Position switches outside a 12 mm air cylinder sense a ring magnet that travels with the piston. This part carries that magnet between rod and piston. Take its front face as zero.

- The rod enters from the front: 5.94 mm across for 1 mm, its end chamfered 0.3 mm, then an M4 stud.
- The piston is screwed onto the stud at 1 N m, with its face at 7.5 mm, and presses on this part.
- Magnet: a brittle neodymium ring, 11.5 mm outside, 7 mm inside, 4 mm long.
- A rubber ring of 1.2 mm cord, 7 mm inside, is available to cushion it.
- The part mustn't touch the cylinder wall or draw the magnet's field away from the switches.
- It passes on 79 N of piston thrust. Yearly need: 6,000.

The field has to reach the switches, so the material must be non-magnetic. Brass C360 is, and it turns quickly from bar.

The thrust should bypass the brittle magnet. A 6.9 mm sleeve, 5 mm long, passes through it and bears directly on the piston. Its end face is about 18 mm² inside the chamfer, so 79 N gives 4.4 MPa. Tightening loads the brass far more: 1 N m on the M4 stud clamps with about 1.25 kN (torque over 0.2 times the diameter). The smallest seat is at the rod's shoulder, 5.34 mm across round the 4.1 mm hole, or 9.2 mm². Clamp and thrust together press on it with at most about 145 MPa, and half-hard C360 bar typically yields near 300 MPa.

The magnet takes 4 mm of the sleeve and leaves 1 mm. The 1.2 mm rubber cord is squeezed into that space and holds the magnet against the flange without a hard clamp.

The flange is 11.7 mm across and 2.5 mm thick. It covers the magnet's front and stays 0.15 mm off the cylinder wall all round. A 6 mm recess, 1 mm deep, centres the part on the rod, and the 4.1 mm hole clears the stud.

The part in build123d (millimetres):

```python
"""Magnet holder."""

from build123d import *

EDGE = 0.3  # broken edges and lead-ins
SLIP = 0.1
ROD_D = 6
ROD_PILOT = 1  # length of the rod's end that centres the magnet holder
HOLDER_D, HOLDER_T, HOLDER_SLEEVE_LEN, HOLDER_HOLE = 11.7, 2.5, 5, 4.1
MAGNET_HOLE = 7


def turned(*profile):
    """A solid of revolution about z, through (diameter, z) points."""
    with BuildPart() as solid:
        with BuildSketch(Plane.XZ):
            with BuildLine():
                Polyline(*[(d / 2, z) for d, z in profile], close=True)
            make_face()
        revolve(axis=Axis.Z)
    return solid.part


sleeve, end = MAGNET_HOLE - SLIP, HOLDER_T + HOLDER_SLEEVE_LEN
with BuildPart() as holder:
    add(turned((ROD_D + 2 * EDGE, 0), (HOLDER_D - 2 * EDGE, 0), (HOLDER_D, EDGE), (HOLDER_D, HOLDER_T), (sleeve, HOLDER_T),
               (sleeve, end - EDGE), (sleeve - 2 * EDGE, end), (HOLDER_HOLE, end), (HOLDER_HOLE, ROD_PILOT), (ROD_D, ROD_PILOT), (ROD_D, EDGE)))

result = holder.part
```
